Wanted: the seat on which one corner of an ISO container stands on our carrier's deck.

Datum: the deck's top, at the foot of the side guide's inner face; measure inboard. The middle of the corner fitting's opening stands 115 mm inboard. The fitting is 162 mm wide and 178 mm long, and between 26 and 83 mm inboard its underside is solid steel. It brings 98 kN, and it may land hard.

A housing with sprung stops, 100 mm high, stands against the pad's outer end, 115 mm from the fitting's middle along the vehicle. The container must be able to rest on both. An M30 x 1.5 inductive sensor, 55 mm long with a plug below it, has to report the fitting from underneath; its lead leaves through the deck. Rain stands on the deck. 320 a year.

Containers land here all day, steel on steel, so I choose solid S355 slab. It is sawn to 440 x 230 x 100 mm and welded to the deck. The height makes it flush with the stops' housing. On the fitting's underside, about 21,000 mm², 98 kN is only 4.7 MPa; the mass is there for blows and wear.

The length of 440 mm reaches well past the fitting, and the inboard end is bevelled at 45°.

The sensor stands 55 mm inboard of the guide, in the middle of the fitting's solid rim; under the opening it would see nothing. Its M30 thread is cut 65 mm deep from the top, so the sensor can be set just below the face, where the container can't strike it. The core hole runs right through for plug and lead. A 40 mm hole crosses the pad at half height.

The part in FreeCAD (millimetres):

```python
"""Corner pad."""

import FreeCAD as App
import Part
from FreeCAD import Vector

PAD_H = 100
PAD_L = 440
PAD_W = 230
PAD_HOLE_X, PAD_HOLE_D = -235, 40
PAD_SENSOR = (-55, 30)  # under the solid rim of a corner fitting; the left and the right one lie to either side of its middle
PITCH = {3: 0.5, 4: 0.7, 5: 0.8, 6: 1, 8: 1.25, 10: 1.5, 12: 1.75, 14: 2, 16: 2, 18: 1, 20: 2.5, 22: 1.5, 24: 3, 30: 1.5, 36: 2}
UP, DOWN = Vector(0, 0, 1), Vector(0, 0, -1)


def tapped(part, places, d, depth):
    """Blind threads in the part, each down the -z of its place; the core hole runs three pitches deeper."""
    for place in places:
        thread = Part.makeCylinder(d / 2, depth, Vector(0, 0, 0), DOWN)
        core = Part.makeCylinder((d - PITCH[d]) / 2, depth + 3 * PITCH[d], Vector(0, 0, 0), DOWN)
        part = part.cut(thread.transformed(place.toMatrix()))
        part = part.cut(core.transformed(place.toMatrix()))
    return part


def studs(places, d, height):
    """Round bosses, plugs or bores, each up the z of its place."""
    return [Part.makeCylinder(d / 2, height).transformed(place.toMatrix()) for place in places]


def facing(at, way):
    """A place whose z points the given way."""
    return App.Placement(Vector(*at), App.Rotation(UP, way))


Y = Vector(0, 1, 0)


def pad_section():
    points = [(0, 0), (0, PAD_H), (PAD_H - PAD_L, PAD_H), (-PAD_L, 0), (0, 0)]
    return Part.Face(Part.makePolygon([Vector(x, -PAD_W / 2, z) for x, z in points]))


pad = pad_section().extrude(Y * PAD_W)
pad = tapped(pad, [facing((*PAD_SENSOR, PAD_H), UP)], 30, 65)
pad = pad.cut(studs([facing((*PAD_SENSOR, 0), UP)], 30 - PITCH[30], PAD_H))
pad = pad.cut(studs([facing((PAD_HOLE_X, -PAD_W / 2, PAD_H / 2), Y)], PAD_HOLE_D, PAD_W))

result = pad.removeSplitter()
Part.show(result)
```
